- Closes the rear of a drive's electronics box against wash-down (IP66) and shows five status lights to someone behind it.
- Datum: the box's rear face and centre; x left seen from behind, y up, mm.
- Box: 79.5 square, but its left and right sides lean in by 2.5 over the last 15 toward top and bottom; M2.5 threads at (±33.8, ±36); 3 mm dowels at (±26, −32.75), standing out 4. An O-ring in the box's face runs at x ±37.3 and y ±36.75, with cut corners, and must be pressed evenly.
- Lenses: five in a column at 8.3 pitch, each 17.8 × 7.9 × 1.2, tilted 11.5° to the right-hand side, with a 3.4 mm light pipe at x −27.
- Light board: 19 × 37.2, lying in the datum plane, on M2.5 screws at (−16, ±14).
- The product may grow 10 mm at most behind the box.
- 3,000 a year; tools open in one straight pull.

The cover is a flat piece with bosses, a bevel and a hollow, all open to the front or the rear. It is therefore die-cast in A380 without slides; only the joint face is milled, for the O-ring, and the holes drilled.

It is 7 mm thick. The hollow leaves a 2.8 mm wall, but stops short of the bevel, the dowels and the cover screws, which need the depth. The screws stand outside the O-ring, so their holes need no seals.

The bevel falls 3.7 mm toward the right edge and gives the lenses their tilt. Their bed is sunk 1.2 mm, which sets them flush and still leaves 2.6 mm of metal behind the O-ring. The bed's inner end wall, 1.2 mm high, opens 2° toward the rear, like the walls at top and bottom: upright, it would lie parallel to the pull and drag on the die. The lean takes only 0.04 mm at its rear edge.

Five 4 mm holes pass the light pipes with play. They lead inside the O-ring, so each lens is glued into the bed with a closed bead round its hole; this glue is their only seal.

Two posts rise to the joint plane and carry the light board. Their M2.5 threads are 4.3 mm deep and blind, so water has no way in.

The model, in FreeCAD:

```python
"""Rear cover."""

import math
import FreeCAD as App
import Part
from FreeCAD import Vector

COVER_T = 7
COVER_STOCK = 0.5
DRAFT_IN = 2
DOWEL_D = 3
DOWEL_DEPTH = 4.5
DOWEL_PLAY = 0.2
CLEAR = {2.5: 2.9, 3: 3.4, 4: 4.5}
PITCH = {2.5: 0.45, 3: 0.5, 4: 0.7, 6: 1}  # coarse threads
BOX_W = 79.5
BEVEL_H, BEVEL_W = 15, 2.5
ROOM_LONG = (35, 19.25)
ROOM_SHORT = (25, 31.75)
BOX_DOWELS = [(s * 26, -32.75) for s in (1, -1)]
COVER_SCREW, COVER_WELL, COVER_GRIP = (33.8, 36), 5, 3.5
COVER_WALL = 2.8
FACET_START, FACET_DEPTH, FACET_TIP = -21.6, 3.7, 34
FIELDS = 5
FIELD_PITCH = 8.3
FACET_SLOPE = FACET_DEPTH / (BOX_W / 2 + FACET_START)
LENS_T = 1.2
PIPE_AT = -27
PIPE_HOLE = 4
LAMP_SCREWS = [(-16, s * 14) for s in (1, -1)]
LAMP_THREAD = 4.3


def lean(height, degrees):
    return height * math.tan(math.radians(degrees))


def four(x, y):
    return [(x, y), (-x, y), (-x, -y), (x, -y)]


def both_sides(half):
    """An outline from its +x half, given from the bottom up."""
    return half + [(-x, *rest) for x, *rest in reversed(half)]


def all_round(quarter):
    """An outline from its first quarter."""
    return both_sides([(x, -y, *r) for x, y, *r in reversed(quarter)] + quarter)


def outline(corners, z):
    """A wire at height z through corners (x, y) or (x, y, radius)."""
    spots = [Vector(c[0], c[1], z) for c in corners]
    bends = []
    for i, (x, y, *r) in enumerate(corners):
        spot = spots[i]
        if not r:
            bends.append([spot])
            continue
        before = (spots[i - 1] - spot).normalize()
        after = (spots[(i + 1) % len(spots)] - spot).normalize()
        angle = before.getAngle(after) / 2
        reach = r[0] / math.tan(angle)
        middle = spot + (before + after).normalize() * (r[0] / math.sin(angle) - r[0])
        bends.append([spot + before * reach, middle, spot + after * reach])
    edges = []
    for i, bend in enumerate(bends):
        edges.append(Part.LineSegment(bends[i - 1][-1], bend[0]).toShape())
        if len(bend) == 3:
            edges.append(Part.Arc(*bend).toShape())
    return Part.Wire(edges)


def polygon(points):
    return Part.makePolygon(points + points[:1])


def drill(spots, d, depth, point=True):
    """Holes that enter the joint face, with the drill's point."""
    down = Vector(0, 0, -1)
    hole = Part.makeCylinder(d / 2, depth, Vector(0, 0, 0), down)
    if point:
        hole = hole.fuse(Part.makeCone(d / 2, 0, lean(d / 2, 20), Vector(0, 0, -depth), down))
    return [hole.translated(Vector(x, y, 0)) for x, y in spots]


def tap_drill(d, pitch=None):
    return round(d - (pitch or PITCH[d]), 2)


def box_corners(inset=0):
    half = BOX_W / 2 - inset
    return all_round([(half, BOX_W / 2 - BEVEL_H), (half - BEVEL_W, half, 0.5)])


def facet(y):
    """How far the bevel's surface lies from the cover's joint face, at a place across the cover: y here is the brief's x."""
    return -COVER_T + (FACET_START - y) * FACET_SLOPE


def fields():
    return [(k - (FIELDS - 1) / 2) * FIELD_PITCH for k in range(FIELDS)]


def cover_hollow():
    """It keeps clear of the bevel, the dowels and the heads of the cover screws."""
    floor = COVER_WALL - COVER_T
    sections = []
    for z in (COVER_STOCK, floor):
        inset = lean(COVER_STOCK - z, 2 * DRAFT_IN)
        near, wide = FACET_START + 2 + inset, ROOM_LONG[0] - inset
        narrow, high = ROOM_SHORT[0] - 3 - inset, ROOM_SHORT[1] - inset
        low = ROOM_LONG[1] + 7 - inset
        r, r_in = 2.5 - inset, 2.5 + inset
        sections.append(outline([(near, -high, r), (narrow, -high, r), (narrow, -low, r_in), (wide, -low, r),
                                 (wide, low, r), (narrow, low, r_in), (narrow, high, r), (near, high, r)], z))
    hollow = Part.makeLoft(sections, True, True)
    return hollow.makeFillet(1, [e for e in hollow.Edges if e.CenterOfMass.z < floor + 0.01])


def cover_casting():
    half, side, far = FIELDS * FIELD_PITCH / 2, -BOX_W / 2, 4
    taper = (FACET_TIP - half) / (FACET_START - side)
    casting = Part.makeLoft([outline(box_corners(lean(-z, 1.5)), z) for z in (COVER_STOCK, -COVER_T)], True, True)

    # the bevel, which fades out toward both corners
    sections = []
    for run in (0.1, FACET_START - side + far):
        x, edge = FACET_START - run, half + run * taper
        sections.append(polygon([Vector(x, -edge, -COVER_T), Vector(x, -half, facet(x)), Vector(x, half, facet(x)),
                                 Vector(x, edge, -COVER_T), Vector(x, edge, -COVER_T - 1), Vector(x, -edge, -COVER_T - 1)]))
    casting = casting.cut(Part.makeLoft(sections, True, True))

    # the bed of the lenses; its sections lean about its floor, so that the inner end wall has draft too
    down = Vector(lean(1, DRAFT_IN), 0, -1).normalize() * far
    edge = half + lean(far, DRAFT_IN)
    sections = []
    for y in (FACET_START, side - 1):
        floor = Vector(y, 0, facet(y) + LENS_T)
        sections.append(polygon([floor + Vector(0, -half, 0), floor + down + Vector(0, -edge, 0),
                                 floor + down + Vector(0, edge, 0), floor + Vector(0, half, 0)]))
    casting = casting.cut(Part.makeLoft(sections, True, True))

    casting = casting.cut(cover_hollow())
    height = COVER_T + COVER_STOCK - COVER_WALL + 0.5
    bosses = [Part.makeCone(4.5, 4.5 - lean(height, 2 * DRAFT_IN), height, Vector(x, y, COVER_WALL - COVER_T - 0.5))
              for x, y in LAMP_SCREWS]
    return casting.multiFuse(bosses).removeSplitter()


cover = cover_casting()
cover = cover.cut(Part.makeBox(100, 100, 5, Vector(-50, -50, 0)))
cover = cover.cut(drill(four(*COVER_SCREW), CLEAR[2.5], COVER_T))
cover = cover.cut([Part.makeCylinder(COVER_WELL / 2, COVER_T - COVER_GRIP, Vector(x, y, -COVER_T))
                   for x, y in four(*COVER_SCREW)])
cover = cover.cut(drill([(PIPE_AT, y) for y in fields()], PIPE_HOLE, COVER_T))
cover = cover.cut(drill(BOX_DOWELS, DOWEL_D + DOWEL_PLAY, DOWEL_DEPTH + 0.5))
# blind threads, drilled two pitches deeper
cover = cover.cut(drill(LAMP_SCREWS, 2.5, LAMP_THREAD, point=False))
cover = cover.cut(drill(LAMP_SCREWS, tap_drill(2.5), LAMP_THREAD + 2 * PITCH[2.5]))

result = cover.removeSplitter()
Part.show(result)
```
